In a two-stage planetary gear, this part takes the torque of the first stage's three planets to the sun of the second stage.

The planets run on hardened 4 mm pins, equally spaced at 18.9 mm radius. The sun ends in a hexagonal shank, 11 mm across flats and 4.5 mm long, which is bonded in. The second stage's planets end at height 0, and those of the first begin at 5.5 mm; neither set may wander toward the other along its pins. The sun's teeth end at 0.5 mm, in a shoulder from which the shank rises. A ring gear surrounds everything, with 58.7 mm clear inside its teeth.

At the joint's peak the part passes on 41 N m. It runs in grease. We need twelve a year.

A plain disc does the whole job. The gap between the two sets of planets is 5.5 mm, so I make the disc 4.5 mm thick with 0.5 mm free on each side. Its faces then also keep the two sets apart. At 54 mm diameter it clears the ring gear's teeth by over 2 mm.

The hexagon decides the material. With 41 N m on six flats only 4.5 mm long, the contact pressure averages about 225 MPa on the loaded halves and about twice that at the corners. That is work for alloy steel, so I take 42CrMo4.

The disc is turned and the hexagon broached to 11.04 mm, which leaves room for the bond. Three holes are reamed to 3.98 mm in a jig, so the pins press in and share the load evenly.

The model, in CadQuery:

```python
"""First carrier. The brief's height 0, where the second stage's planets end, is z = 28 here."""

import math
import cadquery as cq

MODULE = 0.9
SUN = 17
PLANET = 25
ORBIT = MODULE * (SUN + PLANET) / 2
FIRST_PLANETS = (0, 120, 240)
SHANK_HEX = 11  # across the flats of the sun's shank


def sin(degrees):
    return math.sin(math.radians(degrees))


def cos(degrees):
    return math.cos(math.radians(degrees))


def polar(r, angles):
    return [(r * cos(a), r * sin(a)) for a in angles]


CARRIER_Z = (28.5, 33)

carrier = (
    cq.Workplane("XY", origin=(0, 0, CARRIER_Z[0]))
    .circle(27)
    .extrude(CARRIER_Z[1] - CARRIER_Z[0])
    .faces("|Z")
    .edges()
    .chamfer(0.4)
    .faces(">Z")
    .workplane(origin=(0, 0, CARRIER_Z[1]))
    .polygon(6, (SHANK_HEX + 0.04) / cos(30))
    .cutThruAll()
    .faces(">Z")
    .workplane(origin=(0, 0, CARRIER_Z[1]))
    .pushPoints(polar(ORBIT, FIRST_PLANETS))
    .hole(3.98)
)

result = carrier
```
